We need 200 barrels a year for the cylinder of a hand-pumped press. Heights count from the underside of the press head.

- Piston: a 140 mm polyurethane seal, 12 mm high, in a 12.5 mm groove. Its heel starts at 156 mm and moves down 114 mm. Above the groove the piston is 1 mm clear of the bore all round.
- If pumping goes on, oil must escape to the reservoir before the ram meets its stop at 135 mm.
- Pressure: 434 bar for 667 kN; the relief valve opens at 455 bar.
- The barrel passes between head channels 206 mm apart and must not touch them.
- A steel cap closes it at 174 mm, with a recess 142 mm across and 20 mm deep for the hone to run out into. A flange ring, bored to suit, surrounds it from 0 to 35 mm below. Both joints carry the full force.
- The reservoir lies open beneath. The barrel is lowered over the fitted seal.

Pressure and two full-strength joints decide this part. It is turned from S355 hollow bar, which welds well, and honed after welding.

- **Wall:** 194 mm outside leaves 6 mm to each head channel. At 455 bar the plain wall sees 45.5 x (97² + 70²)/(97² - 70²) = 144 MPa.
- **Length:** 214 mm, from the cap to 5 mm below the flange ring.
- **Cap joint:** the top is bevelled over 15 mm down to a 3 mm land, so the weld reaches right through.
- **Overrun:** two 1.2 mm holes enter the bore 39 mm above the head's underside. The seal reaches them at about 116 mm and is past them at 130 mm. They are too fine to nibble it. An 8 mm drilling in the wall leads the oil down to the reservoir, and a plug shuts the port they are drilled through.
- **Lead-in:** the lower end opens to 146 mm over 8 mm, to gather the seal.

CAD program (CadQuery, mm):

```python
"""Cylinder barrel, upright; z = 0 is its lower end, 40 mm below the underside of the press head."""

from math import radians, tan
import cadquery as cq

POINT = 1 / tan(radians(59))  # height of a drill's point for each mm of radius
PIPE_1_8 = (9.73, 0.907)
BORE = 140
BARREL_D = 194
BARREL_L = 214
BYPASS_Z, BYPASS_R, BYPASS_D = 79, 83, 1.2
BUTT_GROOVE = (24, 15)
SIDES = (-1, 1)

width, height = BUTT_GROOVE
barrel = (
    cq.Workplane("XZ")
    .polyline([
        (BORE / 2 + 3, 0),
        (BARREL_D / 2, 0),
        (BARREL_D / 2, BARREL_L - height),
        (BARREL_D / 2 - width, BARREL_L),
        (BORE / 2, BARREL_L),
        (BORE / 2, 8),  # leads the seal in
    ])
    .close()
    .revolve(360, (0, 0), (0, 1))
)

# Bypass: up from the end face, to meet a tapped hole from the side
riser = cq.Workplane("XY").center(BYPASS_R, 0).circle(8 / 2).extrude(BYPASS_Z)
port = (
    cq.Workplane("XZ", origin=(BARREL_D / 2, 0, BYPASS_Z))
    .polyline([
        (0, 0),
        (0, PIPE_1_8[0] / 2),
        (-9, PIPE_1_8[0] / 2),
        (-9, 8.6 / 2),
        (-19, 8.6 / 2),
        (-19 - 8.6 / 2 * POINT, 0),
    ])
    .close()
    .revolve(360, (0, 0), (1, 0))
)
bypass = (
    cq.Workplane("YZ", origin=(BYPASS_R - 3, 0, BYPASS_Z))
    .pushPoints([(2 * s, 0) for s in SIDES])
    .circle(BYPASS_D / 2)  # too fine to nibble the seal, and honed over
    .extrude(-12)
)

result = barrel.cut(riser).cut(port).cut(bypass)
```
